- Links the eye of a lifting rope to the carriage it raises. The whole load hangs from it.
- Two lugs welded on the carriage, each 4.76 mm thick with a 10.5 mm hole, are 9 mm apart (datum: the holes' axis). Between them sits a thimble 7 mm wide with a 13 mm bore.
- Everything on the pin must stay within 11 mm of the axis: a fixed stop passes that close below it, and the carriage's back is 13 mm in front.
- Normal pull 1.6 kN; 5.2 kN if the winch is forced.
- The rope is a wearing part, so the joint must open quickly without turning tools.
- 1,000 a year, outdoors.

Room is tight round the axis, so this is a plain headed pin held by a snap-on retaining ring, with no nut or split-pin legs to foul the stop. The head is 15 mm across and 3 mm thick. The ring is 16 mm across, so both stay about 3 mm inside the limit.

The 10 mm shank drops easily through the 10.5 mm holes. Under the forced pull it bends with 5,200 × 2.57 mm = 13.3 N·m; over 98 mm³ that is 136 MPa, well within C45.

The ring's groove is 8 mm in diameter and 1.1 mm wide. It begins 19.5 mm from the head, which covers both lugs and the gap and adds 1 mm of end play for welding error. The groove lies outside the lugs, so the rope's pull doesn't bend the pin there. The shank runs 5.4 mm past it, with a chamfered end. The pin is turned from bar and zinc plated.

The model, in OpenSCAD:

```openscad
// Rope pin.

$fn = 96;

THIN = 4.76;
CHAMFER = 1;
PIN_PLAY = 1;
ROPE_GAP = 9;
ROPE_PIN_D = 10;
ROPE_PIN_L = 26;
ROPE_PIN_HEAD = 15;
ROPE_PIN_K = 3;
CLIP_D = 8;  // groove for DIN 6799 8
CLIP_SLOT = 1.1;
CLIP_AT = ROPE_GAP + 2 * THIN + PIN_PLAY;
eps = 0.01;

// half profiles, x is the radius and y the height
module pin() {
    polygon([
        [0, -ROPE_PIN_L],
        [ROPE_PIN_D / 2 - CHAMFER, -ROPE_PIN_L],
        [ROPE_PIN_D / 2, -ROPE_PIN_L + CHAMFER],
        [ROPE_PIN_D / 2, 0],
        [ROPE_PIN_HEAD / 2, 0],
        [ROPE_PIN_HEAD / 2, ROPE_PIN_K],
        [0, ROPE_PIN_K]
    ]);
}

module groove() {
    translate([CLIP_D / 2, -CLIP_AT - CLIP_SLOT])
        square([(ROPE_PIN_D - CLIP_D) / 2 + eps, CLIP_SLOT]);
}

rotate_extrude()
    difference() {
        pin();
        groove();
    }
```
